This single-use vessel holds a sample while an autosampler heats it and a needle draws gas through its crimped closure. We need 5,000,000 a year.

The lip's height is from the bench; the flange is measured down from the lip.

- Lip at 75.5 ± 0.5 mm; body 23 ± 0.25 mm across.
- Flange 19.7 to 20.2 mm across, its underside 3.4 to 3.8 mm below the lip.
- Neck 16.5 mm at most, with 3 mm straight under the flange for crimper jaws; bore 12.4 to 12.8 mm.
- A 3 mm rubber septum seals on the lip under 150 N; the cap's skirt folds under the flange.
- Holds 20 ml to the brim, and 3.5 bar inside.
- Enters a 23.5 mm hole when 2 mm off centre.
- Stands empty on an 8° slope, also with a 2 g closure.
- See-through and inert to solvents, from -20 to 200 °C.
- Under 18 g.

Heat, solvents and a clear view point to borosilicate glass. At this volume I form it from 23 × 1.2 mm tube in the flame and anneal it, so only the ends are worked.

The 1.2 mm wall gives about 22 ml and 15.8 g. Hoop stress at 3.5 bar is 0.35 × 10.9 / 1.2 = 3.2 MPa. The base bends, so it is thicker: 1.8 mm at the standing ring and 1.5 mm over a centre raised 0.3 mm, which keeps the most strained part of the base off the bench.

A 4.5 mm heel guides the vial into its hole and still leaves a 14 mm ring to stand on. It tips at 9.7° with the closure on.

The flange top falls away at 30°, so the septum first meets a flat ring only 0.23 mm wide. The underside slopes 10°, shallow enough for friction to hold the folded skirt. Below it, 3.7 mm of neck stays straight for the jaws. The 35° shoulder is well rounded, to limit bending where it meets the neck.

The part in build123d (millimetres):

```python
"""Vial."""

from math import radians, tan
from build123d import *

HEIGHT = 75.5
BODY_D = 23
WALL = 1.2
HEEL_R = 4.5
BASE = 1.8  # glass gathered as the tube closes
PUSH_UP_D = 10
PUSH_UP_H = 0.3
PUSH_UP_R = 10  # blends it into the ring
PIP_D = 2  # left in the middle of the base where the tube closes
PIP_H = 0.2
NECK_END = 8.5  # below the lip
SHOULDER_ANGLE = 35
SHOULDER_R = 4.5
ROOT_R = 1.2
THROAT_R = 2  # from the bore into the shoulder
FLANGE_D = 20
FLANGE_H = 3.6  # from the lip to the middle of the underside
NECK_D = 16
BORE_D = 12.6
LIP_D = 15.6  # the septum seals just inside this ring
LIP_R = 1
BEVEL_ANGLE = 30
UNDERSIDE_ANGLE = 10  # the cap's skirt folds under it
EDGE_R = 0.5


def rise(run, angle):
    return run * tan(radians(angle))


body, flange, neck, bore, lip, push_up, pip = (d / 2 for d in (BODY_D, FLANGE_D, NECK_D, BORE_D, LIP_D, PUSH_UP_D, PIP_D))
room = body - WALL
flange_z = HEIGHT - FLANGE_H - rise(flange - neck, UNDERSIDE_ANGLE) / 2
neck_z = HEIGHT - NECK_END
shoulder_z = neck_z - rise(body - neck, SHOULDER_ANGLE)
room_z = shoulder_z - rise(WALL, (90 - SHOULDER_ANGLE) / 2)
OUTSIDE = [
    (0, PUSH_UP_H, 0),
    (push_up / 2, PUSH_UP_H, PUSH_UP_R),
    (push_up, 0, PUSH_UP_R),
    (body, 0, HEEL_R),
    (body, shoulder_z, SHOULDER_R),
    (neck, neck_z, ROOT_R),
    (neck, flange_z, EDGE_R),
    (flange, flange_z + rise(flange - neck, UNDERSIDE_ANGLE), EDGE_R),
    (flange, HEIGHT - rise(flange - lip, BEVEL_ANGLE), EDGE_R),
    (lip, HEIGHT, LIP_R),
]
INSIDE = [
    (0, BASE + PIP_H, 0),
    (pip / 2, BASE + PIP_H, WALL),
    (pip, BASE, WALL),
    (room, BASE, HEEL_R),
    (room, room_z, SHOULDER_R - WALL),
    (bore, room_z + rise(room - bore, SHOULDER_ANGLE), THROAT_R),
    (bore, HEIGHT, LIP_R),
]

corners = OUTSIDE + INSIDE[::-1]
with BuildPart() as vial:
    with BuildSketch(Plane.XZ) as section:
        Polygon(*[(r, z) for r, z, _ in corners], align=None)
        for r, z, rounding in corners:
            if rounding:
                fillet(section.vertices().sort_by_distance((r, z, 0))[0], rounding)
    revolve(axis=Axis.Z)

result = vial.part
```
